- Soft edge between a hard forearm shell and the wearer's wrist.
- Datum: the shell's wrist rim on the forearm axis, x plus toward the hand.
- The shell's inner seat is oval, 53.4 x 44.3 mm at x = -10 and 52.6 x 43.6 mm at the rim.
- The wrist measures 47.8 x 39 mm at x = 30. The wrist joint lies at x = 75 and bends 60° up and down.
- The arm enters from underneath: keep the sector from 133° to 196° free, measured from the back of the arm toward the thumb.
- It carries no cord load, only the shell's rim pressing on the arm.
- Sweat, and skin contact for most of the day.
- 20 a year, to measured arms.

The rim must not dig in when the wrist bends, so the band has to be soft and reach well past it. I use 2 mm neoprene of 40 Shore A, cut flat and laid round into the seat. Flat cutting needs only a new outline for each arm.

It is 40.5 mm long: 10 mm lies in the shell for the bond, and 30.5 mm stands out toward the hand. That leaves more than 40 mm to the wrist joint.

The band narrows to 50.2 x 41.4 mm outside at its free end, so its inside is 46.2 x 37.4 mm. This is 0.8 mm a side less than the wrist, and the free edge lies snug instead of gaping. The band stops at both sides of the open sector, so it springs apart with the shell.

CAD program (build123d, mm):

```python
"""Wrist band. The origin lies on the forearm's axis, 63 mm from the shell's wrist rim toward the hand, so the rim is at x = -63 here.
Y points toward the thumb, Z toward the back of the arm."""

import math
from build123d import *

CUFF_FRONT = (-63, 28.2, 23.6)
BAND_REAR, BAND_FRONT = (CUFF_FRONT[0], 26.3, 21.8), (-32.5, 25.1, 20.7)
LINER_ANGLES = (-164, 133)
BAND_T, BAND_LAP = 2, 10  # thickness, and length inside the shell; the band keeps the shell's rim off the skin
LAP_X = CUFF_FRONT[0] - BAND_LAP
LAND_DEPTH = 5


def between(a, b, share):
    return tuple(u + (v - u) * share for u, v in zip(a, b))


def oval_at(rear, front, x):
    return between(rear, front, (x - rear[0]) / (front[0] - rear[0]))


def band_oval(x):
    return oval_at(BAND_REAR, BAND_FRONT, x)


def facing(angle):
    return Vector(0, math.sin(math.radians(angle)), math.cos(math.radians(angle)))


def on_oval(oval, angle, lift=0.0):
    """The point of an oval that faces the angle, lifted off it."""
    (x, a, b), out = oval, facing(angle)
    return Vector(x, 0, 0) + Vector(0, a * a * out.Y, b * b * out.Z) / math.hypot(a * out.Y, b * out.Z) + out * lift


def oval_loft(ovals, inset=0.0):
    with BuildPart() as cone:
        for x, a, b in ovals:
            with BuildSketch(Plane.YZ.offset(x)):
                Ellipse(a - inset, b - inset)
        loft(ruled=True)
    return cone.part


def across(point):
    """A point of a section across the arm, as a sketch on Plane.YZ takes it."""
    return point.Y, point.Z


def opening(edges):
    """The room under the arm between two edges, which are given as (point, angle) pairs at two places along the arm."""
    with BuildPart() as room:
        for (first, a), (second, b) in edges:
            with BuildSketch(Plane.YZ.offset(first.X)):
                reach = 2 * LAND_DEPTH
                Polygon(*(across(p) for p in (first - facing(a) * reach, first + facing(a) * 3 * reach, second + facing(b) * 3 * reach, second - facing(b) * reach)), align=None)
        loft(ruled=True)
    return room.part


BAND_OVALS = (band_oval(LAP_X), BAND_FRONT)
ovals = BAND_OVALS
thick = BAND_T

with BuildPart() as lining:
    add(oval_loft(ovals))
    add(oval_loft(ovals, thick), mode=Mode.SUBTRACT)
    past = [oval_at(*ovals, x) for x in (ovals[0][0] - 1, ovals[1][0] + 1)]
    add(opening([[(on_oval(oval, angle), angle) for angle in LINER_ANGLES] for oval in past]), mode=Mode.SUBTRACT)

result = lining.part
```
